- Front one of two parallel rails on which a wood crusher stands, flat on a concrete floor under a roof.
- Lengths run from the rail's outlet end. Four cross members, 80 high, butt against its inner face at 0–43, 577–620, 851–894 and 1,382–1,425.
- Two legs, 80 wide, stand on its top, 80 above the floor, at 163–243 and 567–647. They reach from the line of the inner face 43 outward.
- Gussets 6 thick stand on the top, 25 to 31 outward of the inner face, at 45–163 and 647–765.
- All of these are welded on.
- Load: half of a 640 kg machine, 3.1 kN. In the worst case an uneven floor carries the rail at its ends only.
- 300 a year.

Everything on this rail meets either a flat inner face or a flat top, and a channel with its flanges outward gives both. It is S235, 80 x 43 with 5 mm walls, sawn square to 1,425, so that the end cross members finish flush with it. The 43 flange carries the full depth of the legs, and the gussets stand on it too.

If only the ends touch the floor, 3.1 kN in the middle gives 3.1 x 1.425 / 4 = 1.1 kN m. The section modulus is about 18,700 mm³, so the stress is 60 MPa, a quarter of the yield strength. There are no holes or end cuts: sawing is the only operation before welding.

The part in build123d (millimetres):

```python
"""Skid rail, along x about its middle, with the outlet end at +x. The inner face lies on y = 0, the flanges point to +y, and the rail stands on z = 0."""

from build123d import *

CHANNEL_H, CHANNEL_FLANGE = 80, 43
CHANNEL_T = 5  # flanges parallel and as thick as the web
SKID_X0, SKID_X1 = -405, 1020


def span(x0, y0, x1, y1):
    """The corners of a rectangle."""
    return [(x0, y0), (x1, y0), (x1, y1), (x0, y1)]


length = SKID_X1 - SKID_X0
height = CHANNEL_H
flange = CHANNEL_FLANGE
wall = CHANNEL_T

with BuildPart() as part:
    with BuildSketch(Plane.YZ):
        Polygon(*span(0, 0, flange, height), align=None)
        Polygon(*span(wall, wall, flange, height - wall), align=None, mode=Mode.SUBTRACT)
    extrude(amount=length / 2, both=True)

result = part.part
```
